A belt drive on the side of a robot's upper arm needs a cover that keeps out fingers, bags and carton dust. Take the elbow axis on the arm's flat side face as datum, x forward, z away from the shoulder.

- Large pulley at (0, 0): Ø42, its end screw standing 17.4 mm off the face.
- Small pulley at (−21, −142): Ø34, 15.8 mm high with its screw.
- Motor plate there: x = −56 to 23, z = −177 to −88, 5.2 mm high with screws.
- Reducer behind the large pulley: its flange is flush with the face, its Ø72 body stands 4 mm off it, and ten screw heads on a Ø82 circle stand 3 mm off it.
- M3 threads at (±41, 0), 6 mm below the face under the reducer's flange, and in the face at (32, −67), (20, −145) and (−52, −79).
- The arm is rounded at 54 mm about the axis and spans x = −69 to 33 at z = −130; its flat face ends near z = −181.
- The shoulder already stands 32 mm beyond this face; stay inside that.

No load except knocks from goods. Technicians take it off to reach the belt. 1,500 a year.

At 1,500 a year a mould pays its way, and it forms screw bosses that a formed sheet wouldn't have. I choose flame-retardant ABS with a 2.5 mm wall.

The rim follows the edge of the arm's face. From there the shell rises as a dome to 21.5 mm. That leaves 19 mm inside, 1.6 mm over the highest screw head, and stays well within the shoulder's width. The dome's slope lets the part leave the mould, and bags slide off it.

Five tubular bosses reach down to the arm's face, so the screws clamp solid plastic and don't pull the roof in. Each head sits in a tapered well, 6.2 mm wide at the bottom, on a 2.5 mm floor. Nothing stands out to catch goods, and a straight key reaches every screw.

CAD program (build123d, mm):

```python
"""Arm belt cover. The origin is on the shoulder's axis, in the arm's mid plane: the elbow axis lies at Z = 305,
and the arm's flat side face, here called the cheek, at Y = 62. X points forward, and Y out of that face."""

import math
from collections import namedtuple
from functools import cache
from itertools import count
from build123d import *

def polar(radius, angle, centre=(0, 0)):
    return centre[0] + radius * math.cos(math.radians(angle)), centre[1] + radius * math.sin(math.radians(angle))


def bolt_circle(pcd, angles, centre=(0, 0)):
    return [polar(pcd / 2, angle, centre) for angle in angles]


def evenly(count, first=0):
    return tuple(first + k * 360 / count for k in range(count))


ARM_LENGTH = 305
CENTRE = (0, 0)
AT_J3 = (0, ARM_LENGTH)
CLEARANCE = {2.5: 2.9, 3: 3.4, 4: 4.5, 5: 5.5, 6: 6.6, 10: 11}
Reducer = namedtuple("Reducer", "series size ratio flange_d flange_t body_d body_t out_d length ring_pcd ring_angles ring_m out_pcd out_angles out_m out_depth hub_d shaft_d bore")
REDUCER = {
    "J1": Reducer("long-cup", 25, 50, 110, 10, 90, 39, 76, 46, 102, evenly(12, 15), 4, 48, evenly(8, 22.5), 6, 11, 38, 35, 27),
    "J2": Reducer("long-cup", 25, 120, 107, 10, 86, 38, 74, 46, 98, evenly(12, 15), 4, 48, evenly(8, 22.5), 6, 11, 24, 14, 0),
    "J3": Reducer("long-cup", 20, 80, 90, 6, 72, 26, 60, 34, 82, evenly(12), 3, 42, evenly(8, 22.5), 4, 9, 15, 12, 0),
    "J4": Reducer("long-cup", 17, 50, 78, 8, 62, 32, 52, 38, 70, evenly(8, 22.5), 4, 35, evenly(6, 30), 4, 9, 26, 23, 19),
    "J5": Reducer("flat", 17, 100, 69, 4, 57, 9, 50, 18.5, 63, evenly(8, 22.5), 3, 27, tuple(a for a in evenly(12) if a % 180), 3, 5, 11, 8, 0),
    "J6": Reducer("flat", 14, 50, 55, 15, 43, 22, 35, 25, 49, (45, 75, 105, 135, 225, 255, 285, 315), 3, 28, (75, 105, 255, 285), 3, 5.5, 13, 8, 0)}
ARM_HALF = 62
CHEEK_R = 54
ARM_COVER_FOOT, COVER_WALL = 124, 2.5
ARM_COVER_ROWS = [(0, 0), (6, 1), (12, 4.5), (17, 11), (20, 19), (21.5, 28)]  # height over the cheek, inset from the rim
ARM_COVER_SCREWS, ARM_COVER_TOP_SCREWS = [(32, 238), (20, 160), (-52, 226)], bolt_circle(REDUCER["J3"].ring_pcd, (0, 180), AT_J3)
WAY = {"+X": Vector(1, 0, 0), "-X": Vector(-1, 0, 0), "+Y": Vector(0, 1, 0), "-Y": Vector(0, -1, 0), "+Z": Vector(0, 0, 1), "-Z": Vector(0, 0, -1)}


def spot(way, point, level):
    """The point (u, v) on the two other axes, at that level on the axis of way."""
    u, v = point[:2]
    return Vector({"X": (level, u, v), "Y": (u, level, v), "Z": (u, v, level)}[way[1]])


def sheet(way, level):
    """The sketch plane at that level, with u and v as in spot."""
    return {"X": Plane.YZ.offset(level), "Y": Plane.XZ.offset(-level), "Z": Plane.XY.offset(level)}[way[1]]


def seat(way, point, level, turn=0):
    """A place whose Z points along way, and whose X is turned from u toward v."""
    return Plane(spot(way, point, level), spot(way, polar(1, turn), 0), WAY[way]).location


def corners(points):
    """Start, middle and end of the arc at each corner (u, v, radius) of a closed outline; a sharp corner is one point."""
    out = []
    for before, here, after in zip(points[-1:] + points[:-1], points, points[1:] + points[:1]):
        corner, radius = Vector(*here[:2]), here[2] if len(here) > 2 else 0
        if not radius:
            out.append([corner])
            continue
        a, b = ((Vector(*p[:2]) - corner).normalized() for p in (before, after))
        half = math.radians(a.get_angle(b)) / 2
        leg = radius / math.tan(half)
        out.append([corner + a * leg, corner + (a + b).normalized() * (radius / math.sin(half) - radius), corner + b * leg])
    return out


def outline(points, plane=Plane.XY):
    """A face of lines and arcs through corners (u, v) or (u, v, radius)."""
    bends, edges = corners(list(points)), []
    for bend, following in zip(bends, bends[1:] + bends[:1]):
        if len(bend) == 3:
            edges.append(Edge.make_three_point_arc(*bend))
        if (following[0] - bend[-1]).length > 1e-6:
            edges.append(Edge.make_line(bend[-1], following[0]))
    return plane * Face(Wire(edges))


def profile(points):
    """Half the section (radius, z) of a round piece."""
    return outline(points, Plane.XZ)


def inset(points, by, least=0.8):
    """An anticlockwise outline, moved inward."""
    out = []
    for before, here, after in zip(points[-1:] + points[:-1], points, points[1:] + points[:1]):
        a, b = (Vector(*here[:2]) - Vector(*before[:2])).normalized(), (Vector(*after[:2]) - Vector(*here[:2])).normalized()
        shift = Vector(-a.Y - b.Y, a.X + b.X) * (by / (1 + a.dot(b)))
        out.append((here[0] + shift.X, here[1] + shift.Y, max(here[2] - by * math.copysign(1, a.cross(b).Z), least)))
    return out


def rod(way, point, d, start, end, end_d=None):
    """A cylinder or cone along the axis of way."""
    plane = Plane(spot(way, point, start), z_dir=spot(way, CENTRE, end - start))
    return Solid.make_cone(d / 2, end_d / 2, abs(end - start), plane) if end_d else Solid.make_cylinder(d / 2, abs(end - start), plane)


Cover = namedtuple("Cover", "outer room rim bosses screws m floor notches", defaults=[()])
WELL_D, BOSS_WALL, BOSS_HEIGHT, BOSS_TAPER = {3: 6.2, 2.5: 5}, 1.6, 30, 1.2


def cover_bosses(cover):
    d = WELL_D[cover.m] + 2 * BOSS_WALL
    return [rod("+Y", p, d, cover.bosses, cover.bosses + BOSS_HEIGHT, d + BOSS_TAPER) for p in cover.screws]


def cover_wells(cover):
    hole, well = CLEARANCE[cover.m] / 2, WELL_D[cover.m] / 2
    pin = Solid.revolve(profile([(0, 0), (hole, 0), (hole + 0.05, cover.floor), (well, cover.floor), (well + BOSS_TAPER / 2, BOSS_HEIGHT), (0, BOSS_HEIGHT)]), 360, Axis.Z)
    return [seat("+Y", p, cover.bosses) * pin for p in cover.screws]


def arm_cover_rim():
    """Anticlockwise (x, z, radius); it follows the cheek's edge."""
    r, lean = CHEEK_R - 4.5, math.tan(math.radians(22.5))
    top = [(r, ARM_LENGTH + r * lean, r - 0.5), (r * lean, ARM_LENGTH + r, r - 0.5), (-r * lean, ARM_LENGTH + r, r - 0.5), (-r, ARM_LENGTH + r * lean, r - 0.5)]
    return [(26, ARM_COVER_FOOT, 31), (28, 182, 150), (r, 280, 190), *top, (-r - 0.5, 283, 150), (-66.5, 188, 130), (-58, ARM_COVER_FOOT, 31)]


@cache
def arm_cover():
    rim, crown = arm_cover_rim(), ARM_COVER_ROWS[-1][0]
    with BuildPart() as outer:
        loft([outline(inset(rim, by), sheet("+Y", ARM_HALF + height)) for height, by in ARM_COVER_ROWS])
    with BuildPart() as room:
        leans = [math.asin(height / crown) for height, _ in ARM_COVER_ROWS]
        loft([outline(inset(rim, by + COVER_WALL * math.cos(lean)), sheet("+Y", ARM_HALF + height - COVER_WALL * math.sin(lean))) for (height, by), lean in zip(ARM_COVER_ROWS, leans)])
    return Cover(outer.part, room.part, ARM_HALF, ARM_HALF, ARM_COVER_SCREWS + ARM_COVER_TOP_SCREWS, 3, COVER_WALL)


cover = arm_cover()
hand = 1

with BuildPart() as moulding:
    add(cover.outer)
    add(cover.room.cut(*cover_bosses(cover)), mode=Mode.SUBTRACT)
    add([*cover_wells(cover), *cover.notches], mode=Mode.SUBTRACT)
    if hand < 0:
        mirror(about=Plane.XZ, mode=Mode.REPLACE)

result = moulding.part
```
